Please design the nose piece that holds a camera on a small quadcopter.

Heights are from the floor, y is aft, and the aircraft's centre is x = y = 0. Two round posts, 5 mm across, stand at (±35, -122) between a lower plate, top face at 14 mm, and an upper plate from 46 to 48.5 mm, whose front edge is a hollow arc of 100.6 mm radius, furthest aft on the centre line, at y = -130. The piece must push on to the posts from below before the lower plate is fitted, and stay without screws.

The camera board is 25 x 24 x 1 mm, with 2.2 mm holes at 21 x 12.5 mm. Its lens, level with the lower pair, belongs near (0, -122.5) at 28 mm, looking forward and 30 degrees down. The lens block is 10.5 mm square. The board weighs 3 g; knocks are frequent. 300 a year.

At 300 a year a twisted shape like this is best printed, here in PETG. It stands upright on the printer so that the post sleeves come out round; the arch at its foot and the upper ears need supports.

The face is 2.5 mm thick and leans forward 30 degrees, which aims the camera without a wedge. Its wings twist back to the posts. Four sleeves, 9 mm across, hold top and bottom of both posts; the upper two are 7 mm high and the lower two 6.7 mm. They are bored 5.5 mm, and three small ribs in each leave a 4.9 mm circle, so only the ribs crush and printing error matters less. Each mouth has 1 mm without ribs as a lead-in, or 0.7 mm at the foot. Between the plates the piece is 31.7 mm high. If it filled the whole 32 mm, a print that comes out tall would keep them off the ends of the posts. The 0.3 mm of play is under its foot; the ribs hold it in height.

The board screws on behind, against four bosses 1.5 mm high, with the lens looking through an opening. The bosses keep its parts off the panel. A rounded lip, 32 mm wide, stands in front of the upper plate's edge. PETG may crack in a direct hit on the nose.

The model, in CadQuery:

```python
"""Camera panel."""

import math
import cadquery as cq

MOTOR_X, MOTOR_Y = 95, 77
FOOT_HEIGHT = 12
LOWER_T, UPPER_T, GAP = 2, 2.5, 32
Z_LOWER = FOOT_HEIGHT
Z_FLOOR = Z_LOWER + LOWER_T
Z_CEILING = Z_FLOOR + GAP
Z_DECK = Z_CEILING + UPPER_T
UPPER_RING_R = 80
END_WAIST = 130
SIDE_WAIST = 168.5
END_POST = (35, 122)
M2_HOLE = 2.2
POST_D = 5
CAMERA_Y, CAMERA_Z, CAMERA_TILT = -122.5, Z_FLOOR + 14, 30
CAMERA = cq.Location((0, CAMERA_Y, CAMERA_Z), (90 + CAMERA_TILT, 0, 0))
CAMERA_HOLES = [(x, y) for x in (-10.5, 10.5) for y in (0, 12.5)]  # Raspberry Pi camera, 21 x 12.5
PANEL_T, PANEL_FLAT, CAMERA_BOSS_H, CAMERA_BOSS_D, CAMERA_PCB_T = 2.5, 22, 1.5, 6, 1
SLEEVE_D, SLEEVE_H, NOTCH_X, LIP_W, LIP_R, ARCH_W, ARCH_H = 9, 7, 21, 32, 1, 54, 3
SLEEVE_BORE, RIBS, RIB_D, RIB_GRIP = 5.5, 3, 2, 0.1  # crush ribs that grip the posts
PANEL_PLAY = 0.3  # between the foot and the lower plate, so that a tall print still lets the plates seat on the posts
CAMERA_BACK = PANEL_T + CAMERA_BOSS_H + CAMERA_PCB_T


def cage_outline(ring_r):
    """Four rings, joined by hollow arcs at the ends and the sides."""
    def hollow_radius(along, across, waist):
        return (along ** 2 + (waist - across) ** 2 - ring_r ** 2) / (2 * (ring_r - waist + across))

    end_r, side_r = hollow_radius(MOTOR_X, MOTOR_Y, END_WAIST), hollow_radius(MOTOR_Y, MOTOR_X, SIDE_WAIST)
    motor = cq.Vector(MOTOR_X, MOTOR_Y)
    end = motor + (cq.Vector(0, END_WAIST + end_r) - motor).normalized() * ring_r
    side = motor + (cq.Vector(SIDE_WAIST + side_r, 0) - motor).normalized() * ring_r
    ring_y = MOTOR_Y + ring_r
    return (
        cq.Workplane("XY")
        .moveTo(-end.x, -end.y)
        .threePointArc((0, -END_WAIST), (end.x, -end.y))
        .threePointArc((MOTOR_X, -ring_y), (side.x, -side.y))
        .threePointArc((SIDE_WAIST, 0), (side.x, side.y))
        .threePointArc((MOTOR_X, ring_y), (end.x, end.y))
        .threePointArc((0, END_WAIST), (-end.x, end.y))
        .threePointArc((-MOTOR_X, ring_y), (-side.x, side.y))
        .threePointArc((-SIDE_WAIST, 0), (-side.x, -side.y))
        .threePointArc((-MOTOR_X, -ring_y), (-end.x, -end.y))
        .close()
    )


def panel_face_y(z):
    return CAMERA_Y - (z - CAMERA_Z) * math.tan(math.radians(CAMERA_TILT))


post_x, post_y = END_POST[0], -END_POST[1]
posts = [(-post_x, post_y), (post_x, post_y)]
thick = PANEL_T / math.cos(math.radians(CAMERA_TILT))
middle, wing = Z_FLOOR + GAP / 2, SLEEVE_D / 2 - 0.2
upper_edge = cage_outline(UPPER_RING_R)

sections = []
for z in (Z_FLOOR, Z_CEILING):  # a slanted face whose wings twist back to the posts
    y = panel_face_y(z)
    half = [(PANEL_FLAT, y), (post_x, post_y - wing), (post_x, post_y + wing), (PANEL_FLAT, y + thick)]
    outline = half + [(-px, py) for px, py in reversed(half)]
    sections.append(cq.Wire.makePolygon([cq.Vector(px, py, z) for px, py in outline], close=True))
panel = cq.Workplane(obj=cq.Solid.makeLoft(sections, True))

# arch at the foot
arch = cq.Workplane("XY").box(ARCH_W, GAP, 2 * ARCH_H).edges("|Y").fillet(2)
panel = panel.cut(arch.translate((0, post_y, Z_FLOOR)))

# rounded lip in front of the upper plate
lip = (
    cq.Workplane("YZ")
    .polyline([
        (panel_face_y(Z_CEILING), Z_CEILING),
        (panel_face_y(Z_CEILING) + thick, Z_CEILING),
        (panel_face_y(Z_CEILING) + thick, Z_DECK),
        (panel_face_y(Z_DECK), Z_DECK),
    ])
    .close()
    .extrude(LIP_W / 2, both=True)
    .edges("|X").edges("<Y").fillet(LIP_R)
)
panel = panel.union(lip).cut(upper_edge.extrude(UPPER_T).translate((0, -0.3, Z_CEILING)))

# the notched ends
notch_h = GAP / 2 - SLEEVE_H + 0.5
notch = (
    cq.Workplane("XZ", origin=(0, post_y, 0))
    .moveTo(post_x + 5, middle + notch_h)
    .lineTo(post_x - 1, middle + notch_h)
    .ellipseArc(post_x - 1 - NOTCH_X, notch_h, 90, 270)
    .lineTo(post_x + 5, middle - notch_h)
    .close()
    .extrude(GAP / 2, both=True)
)
panel = panel.cut(notch).cut(notch.mirror("YZ"))

for z in (Z_FLOOR, Z_CEILING - SLEEVE_H):
    panel = panel.union(
        cq.Workplane("XY", origin=(0, 0, z)).pushPoints(posts).circle(SLEEVE_D / 2).extrude(SLEEVE_H)
    )
panel = panel.cut(
    cq.Workplane("XY", origin=(0, 0, middle)).pushPoints(posts).circle(SLEEVE_BORE / 2).extrude(GAP, both=True)
)
for x, y in posts:
    for z in (Z_FLOOR + 1, Z_CEILING - SLEEVE_H + 1):
        ribs = (
            cq.Workplane("XY", origin=(x, y, z))
            .polarArray((POST_D - RIB_GRIP + RIB_D) / 2, 90, 360, RIBS)
            .circle(RIB_D / 2)
            .extrude(SLEEVE_H - 2)
        )
        panel = panel.union(ribs)  # crush ribs, behind a plain lead-in at each mouth

# bosses for the camera board
bosses = (
    cq.Workplane("XY", origin=(0, 0, -PANEL_T))
    .pushPoints(CAMERA_HOLES)
    .circle(CAMERA_BOSS_D / 2)
    .extrude(-CAMERA_BOSS_H)
)
panel = panel.union(cq.Workplane(obj=bosses.val().moved(CAMERA)))

window = cq.Workplane("XY").box(20, 17, 2 * CAMERA_BACK).edges("|Z").fillet(1.5).translate((0, 2.5, 0))
# a slit stays open above the board
slit = cq.Workplane("XY").box(12, 11, 2 * CAMERA_BACK).edges("|Z").fillet(1).translate((0, 11, 0))
holes = cq.Workplane("XY").pushPoints(CAMERA_HOLES)
opening = (
    window.union(slit)
    .cut(holes.circle(CAMERA_BOSS_D / 2 + 0.3).extrude(CAMERA_BACK, both=True))
    .union(
        cq.Workplane("XY").pushPoints(CAMERA_HOLES).circle(M2_HOLE / 2).extrude(CAMERA_BACK, both=True)
    )
)
panel = panel.cut(cq.Workplane(obj=opening.val().moved(CAMERA)))

# the foot stops short of the lower plate
panel = panel.cut(
    cq.Workplane("XY", origin=(0, post_y, Z_FLOOR + PANEL_PLAY)).rect(3 * post_x, GAP).extrude(-LOWER_T)
)

result = panel
```
